Background: a toy has four small gearboxes, each driven by a 6 V motor at 8,000 rpm. This part sits on the motor's shaft and makes the first reduction, 22 to 1.

Requirements:
- Motor shaft: 2 mm across, knurled, 9.5 mm long from the motor's face. Leave the first 2 mm free for the motor's bearing boss.
- It drives a wheel with 22 straight teeth, module 0.5, 20°, 3 mm wide. The wheel's axis crosses at 90°, 8.05 mm from the shaft's axis and 6.6 mm from the motor's face.
- Nothing may reach further than 11.5 mm from the motor's face.
- The wheel must not be able to turn the motor back.
- Thrust up to 3 N, in both directions.
- Greased, indoors, short runs.
- 400,000 a year.

A reduction of 22 on a 22-tooth wheel means a single thread, with a lead of π × 0.5 = 1.57 mm. At a pitch diameter of 5 mm the thread climbs only 5.7°, so friction keeps the wheel from driving it back.

It is moulded in acetal, which slides well at the 2 m/s of this thread. The mould splits along the axis, and a slide forms the bore. The climb of a plain thread undercuts its flanks beside the split by up to 0.045 mm, and the mould drags on them. So from the split each groove runs straight out the way the mould opens, which takes the flanks back by up to 0.05 mm within 1.4 mm of the split. Acetal leaves so short a face without draft. The cuts go 0.12 mm into the core, so that no undercut stays at the root, and leave 0.75 mm of wall round the shaft. Twice a turn, as the split passes the wheel, the wheel lags by up to 0.04 mm, or 0.4°, which the later gears reduce.

The wheel's teeth overlap the 6 mm thread over a length of 6.5 mm. Five turns, 7.85 mm with tapered ends, span that. The taper at the far end takes height from the last 1 mm of the overlap, but the flanks bear only within 1.3 mm either side of the wheel's axis, where the thread is full. The flanks lean 20° to suit the teeth.

The bore is 1.95 mm, a press fit on the knurl, and blind. Its floor, 7.5 mm in, meets the end of the shaft and sets the worm exactly 2 mm from the motor. It also takes thrust toward the motor; the press fit takes the other direction. A short nose closes the end with 1.25 mm of plastic.

CAD program (CadQuery, mm):

```python
"""Worm. Its open end is at z = 0, 2 mm from the motor's face, and +Z points away from the motor."""

import math
import cadquery as cq


def polar(r, degrees):
    return r * math.cos(math.radians(degrees)), r * math.sin(math.radians(degrees))


MODULE = 0.5
WORM_PITCH_D = 5
WORM_TURNS = 5
MOTOR_SHAFT = (2, 9.5)
WORM_AT = 2


def turned(profile):
    """A solid of revolution about Z from corners (r, z)."""
    return cq.Workplane("XZ").polyline(profile).close().revolve(360, (0, 0), (0, 1))


def blind_bore(d, mouth, floor):
    """A hole with a lead-in; what is pressed into it stops on its floor."""
    r = d / 2
    return turned([(0, mouth - 1), (r + 0.3, mouth - 1), (r + 0.3, mouth), (r, mouth + 0.3), (r, floor), (0, floor)])


lead, tip, root, land, flank = math.pi * MODULE, WORM_PITCH_D / 2 + MODULE, WORM_PITCH_D / 2 - 1.3 * MODULE, 47, 96
length = lead * WORM_TURNS


def side(way):
    return [polar(tip + (root - tip) * k / 6, way * (land + flank * k / 6)) for k in range(7)]


worm = (
    cq.Workplane("XY")
    .moveTo(*polar(tip, -land))
    .threePointArc(polar(tip, 0), polar(tip, land))
    .spline(side(1))
    .threePointArc(polar(root, 180), polar(root, -land - flank))
    .spline(side(-1)[::-1])
    .close()
    .twistExtrude(length, 360 * WORM_TURNS)
)

# The mould splits at y = 0 and opens along Y. The groove's section at the split, run on past root and tip, is cut straight out both ways, or the climb of the thread would leave undercuts.
groove = [
    (r, way * lead * (180 - land - flank * (tip - r) / (tip - root)) / 360)
    for r, way in ((root - 0.12, -1), (tip + 0.2, -1), (tip + 0.2, 1), (root - 0.12, 1))
]
relief = cq.Workplane("XZ", origin=(0, 4, 0)).polyline(groove).close().extrude(8).solids().val()
reliefs = [
    relief.rotate((0, 0, 0), (0, 0, 1), 180 * (1 - k % 2)).translate((0, 0, lead * k / 2))
    for k in range(2 * WORM_TURNS + 1)
]
worm = worm.cut(cq.Compound.makeCompound(reliefs))  # the grooves lie half a lead apart on the two sides

for z, way in ((0, 1), (length, -1)):
    worm = worm.cut(turned([(root - 0.3, z - way * 0.1), (tip + 0.3, z - way * 0.1), (tip + 0.3, z + way * 1.3)]))

post = (
    cq.Workplane("XY", origin=(0, 0, length - 0.1))
    .circle(root - 0.35)
    .extrude(1)
    .faces(">Z")
    .chamfer(0.3)
)

result = worm.union(post).cut(blind_bore(MOTOR_SHAFT[0] - 0.05, 0, MOTOR_SHAFT[1] - WORM_AT))
```
